A user must be able to push a flexible sheathed thermocouple from outside a diffusion pump into its boiler plate, unseen, and this part guides it. The well is a 6 mm hole in the plate's underside, 244 mm from the pump's axis; the way in is a 9.65 mm hole in the skirt, 275 mm in outside radius, centred 34 mm below that underside at the same angle, and the guide should stand at least 50 mm clear of the skirt. Heater clamping plates fill the space out to 236 mm radius, the boiler plate runs at 277 °C with insulation round the guide, and 60 pumps a year need one each.

The thermocouple has to turn a right angle and then find a hole nobody can see, so the guide is one continuous bent tube that ends against the plate, over the well. Stainless steel 304 stands the heat without scaling and carries little of it outward.

The tube is 9.53 mm outside, which fits the skirt's hole for welding. Its wall is 2 mm for the sake of the bore: at 5.53 mm it is narrower than the 6 mm well, so with the two in line the probe's tip meets no edge as it passes over. A 1 mm wall would open the bore to 7.53 mm and leave a ledge of nearly 0.8 mm round the well to catch it. Even the 2 mm wall leaves only 0.23 mm a side, and a bend that is 1° out shifts the tube's end by 0.24 mm, a twist of 1° in the skirt's hole by 0.6 mm. The well's mouth must therefore be countersunk to 8 mm before the tube is welded in: that allows a shift of 1.2 mm.

A single 90° bend of 20 mm radius joins a 14 mm leg at the plate to a 68 mm leg through the skirt. The short leg clears the clamping plates by 3 mm, and the outer end stands 57 mm beyond the skirt.

CAD program (CadQuery, mm):

```python
"""Probe tube. It guides the user's sheathed thermocouple through skirt and blanket into the boiler plate's well.
Drawn upside down: z = 0 is the boiler plate's underside, +z points down in the standing pump, and x runs outward from the pump's axis."""

import cadquery as cq

FLOOR_Z = 1120
FLOOR_T = 25
HEARTH_Z = FLOOR_Z + FLOOR_T
SMALL_D = 9.53
QUICK_BEND = 20
PROBE_Z, PROBE_X, PROBE_WALL = 1179, 332, 2
WELL_R = 244


def probe_run():
    z = PROBE_Z - HEARTH_Z
    return (
        cq.Workplane("XZ")
        .moveTo(PROBE_X, z)
        .lineTo(WELL_R + QUICK_BEND, z)
        .tangentArcPoint((WELL_R, z - QUICK_BEND), relative=False)
        .lineTo(WELL_R, 0)
    )


result = (
    cq.Workplane("YZ", origin=(PROBE_X, 0, PROBE_Z - HEARTH_Z))
    .circle(SMALL_D / 2)
    .circle(SMALL_D / 2 - PROBE_WALL)
    .sweep(probe_run())
)
```
